Hold down a 3.4 kg battery in the base of an indoor robot, so that it can't lift or slide out when the robot brakes or is carried. The battery is 144 mm wide, 170 mm long and 76 mm high, and lies on foam that should be squeezed from 8 to 5.5 mm. The chassis's wheel arches stand 2 mm beside its long sides. Four M4 threads in the chassis floor lie 10 mm either side of the battery's centreline and 101 mm before and behind its middle. The battery's socket, on top, takes up 22 to 38 mm beside the centreline near one end and must stay free. There is 111 mm of height above the chassis floor, and 2,000 are needed a year.

The load is small: 3.4 kg is 33 N, and a hard jolt a few times that. What matters is that the strap always ends at the same height, because that sets the squeeze of the foam. So it is a stiff hat of 2 mm S235 rather than a belt that someone has to tighten.

Its underside stands 5.5 + 76 = 81.5 mm above the floor. When the feet are screwed down, the foam is pressed to 5.5 mm and keeps the battery from rattling. The legs clear the battery's ends by 2 mm each, and stop it lengthwise; sideways the wheel arches do.

The strap is 40 mm wide. That gives each foot room for two screws and stops 2 mm short of the socket. The feet reach 8 mm past the screws. Laser cutting and four folds make it without a tool of its own, and zinc plating keeps rust away.

The model, in CadQuery:

```python
"""Battery strap.

The origin lies under the battery's middle, with y along its length. z = 0 is the ground; the chassis floor's top is at z = 74.
"""

import cadquery as cq

SIDES = (1, -1)  # left, right
CLEAR = {3: 3.4, 4: 4.5, 5: 5.5, 6: 6.6}
BEND_R = {2: 2, 3: 3, 6: 9}  # inside radius by thickness
FLOOR_Z1 = 74
BATTERY = (144, 170, 76)
PAD_T = 5.5
SHEET_T = 2
STRAP_W, STRAP_SCREWS = 40, [(s * 10, e * 101) for s in SIDES for e in (-1, 1)]


def hat(half, top, reach):
    """A strap with two feet on the chassis floor; half and top are its middle line."""
    t = SHEET_T / 2
    foot = FLOOR_Z1 + t
    right = [
        (half + t, top + t),
        (half + t, foot + t),
        (reach, foot + t),
        (reach, foot - t),
        (half - t, foot - t),
        (half - t, top - t),
    ]
    left = [(-y, z) for y, z in reversed(right)]
    body = cq.Workplane("YZ").polyline(right + left).close().extrude(STRAP_W / 2, both=True)

    def bends(*heights):
        """The edges across the strap at those heights, without the ends of the feet."""
        return body.edges("|X").filter(
            lambda e: abs(e.Center().y) < half + 2 * t and any(abs(e.Center().z - z) < 0.01 for z in heights)
        )

    body = bends(foot + t, top - t).fillet(BEND_R[SHEET_T])
    return bends(foot - t, top + t).fillet(BEND_R[SHEET_T] + SHEET_T)


top = FLOOR_Z1 + PAD_T + BATTERY[2] + SHEET_T / 2
holes = cq.Workplane("XY").pushPoints(STRAP_SCREWS).circle(CLEAR[4] / 2).extrude(top)
strap = hat(BATTERY[1] / 2 + 2 + SHEET_T / 2, top, STRAP_SCREWS[1][1] + 8).cut(holes)

result = strap
```
